The top of a floor-standing cabinet needs a removable cover against dust and dropped objects; nobody stands on it. Measure from the middle of the frame's flat top. Steel rails 50 mm wide run from side to side, centred 361.5 mm to front and rear and at the middle; others run along both sides. The front and rear rails each have three M5 threads, at the middle and 380 mm to each side.

The surrounding panels have lips 1.5 mm thick lying in the same plane, and the cover should finish flush with them. Front and rear lips end 387.5 mm from the middle. Side lips end 438 mm from it, but they run only 361 mm to front and rear; beyond that, the corners are open out to 455.5 mm. Forty covers a year are wanted, earthed to the frame.

Rails support the sheet on all sides and across the middle, so it spans only about 310 mm from front to rear between them. Flat 1.5 mm steel is stiff enough for a dust cover, needs no folds and finishes flush with the lips around it.

The outline is 874 x 773 mm, which leaves 1 mm to every lip. A plain rectangle would leave four holes at the corners, where the side lips stop short. So the sheet has an ear at each corner, 24.5 mm long, that reaches 16 mm farther out, to 453 mm from the middle. The ears begin 1 mm beyond the ends of the side lips.

Six holes of 7.5 mm take the M5 screws and allow for the error of a welded frame. Serrated heads bite through the paint and earth the cover.

The blank comes off the laser complete. Its edges are brushed by hand and it is powder-coated; at 8 kg one person lifts it off.

CAD program (build123d, mm):

```python
"""Roof."""

from build123d import *

WIDE = {5: 7.5, 6: 7.5, 10: 12}  # clearance holes that meet a weldment
WIDTH = 914
DEPTH = 813
SKIN = 1.5
SEAM = 2
WRAP = 44.5
TUBE = 50
SKIN_PLAY = 1.5
FRAME_X, FRAME_INSET = WIDTH / 2 - SKIN - SKIN_PLAY, 20
POST_Y = (FRAME_INSET + TUBE / 2, DEPTH - FRAME_INSET - TUBE / 2)
ROOF_SCREWS = (-380, 0, 380)

with BuildPart() as roof:
    with BuildSketch():
        Rectangle(WIDTH - 2 * FRAME_INSET, DEPTH - 2 * FRAME_INSET)
        with GridLocations(0, DEPTH - FRAME_INSET - WRAP, 1, 2):  # ears that close the corners
            Rectangle(2 * FRAME_X - SEAM, WRAP - FRAME_INSET)
        with Locations(*[(x, y - DEPTH / 2) for x in ROOF_SCREWS for y in POST_Y]):
            Circle(WIDE[5] / 2, mode=Mode.SUBTRACT)
    extrude(amount=SKIN)

result = roof.part
```
